A moulded plastic knob turns an M8 x 1 brass screw through a metal core. The same core ends the knob's travel.

- The core is threaded on the screw and locked from above by a thin M8 x 1 nut, 13 mm across flats.
- The plastic holds it by a web 3 mm thick. Neither the nut nor the stop may load the plastic.
- Stop: the flat top of a stainless neck, 29.5 mm across with an 8 mm hole, meets the core's lower face at the highest setting.
- Torque up to 1.5 N·m, by hand.
- Indoors, out of the gas.
- 3,000 a year.

Both end faces have to stand outside the 3 mm web, so the core is 5 mm high. The nut then clamps brass against the screw's thread, and the neck stops on brass. The plastic carries only the turning load.

I turn it from C360 bar as a plain ring and tap it M8 x 1 right through, which gives five full pitches on the screw.

The outside is 14 mm. At that size 1.5 N·m makes 214 N at the surface, spread over 132 mm² of web: 1.6 MPa in shear, which is little for a moulded plastic. The cylinder is drawn smooth and still needs a knurl, since a smooth one could slip in the plastic.

The part in OpenSCAD (millimetres):

```openscad
// Knob insert.

$fn = 96;

SCREW_THREAD = 8;
KNOB_INSERT_D = 14;
KNOB_INSERT_H = 5;

eps = 0.01;

// A cylinder about Z, from z0 up to z1.
module rod(d, z0, z1) {
    translate([0, 0, z0])
        cylinder(d = d, h = z1 - z0);
}

outer = KNOB_INSERT_D;
bore = SCREW_THREAD;
height = KNOB_INSERT_H;

difference() {
    rod(outer, 0, height);
    rod(bore, -eps, height + eps);
}
```
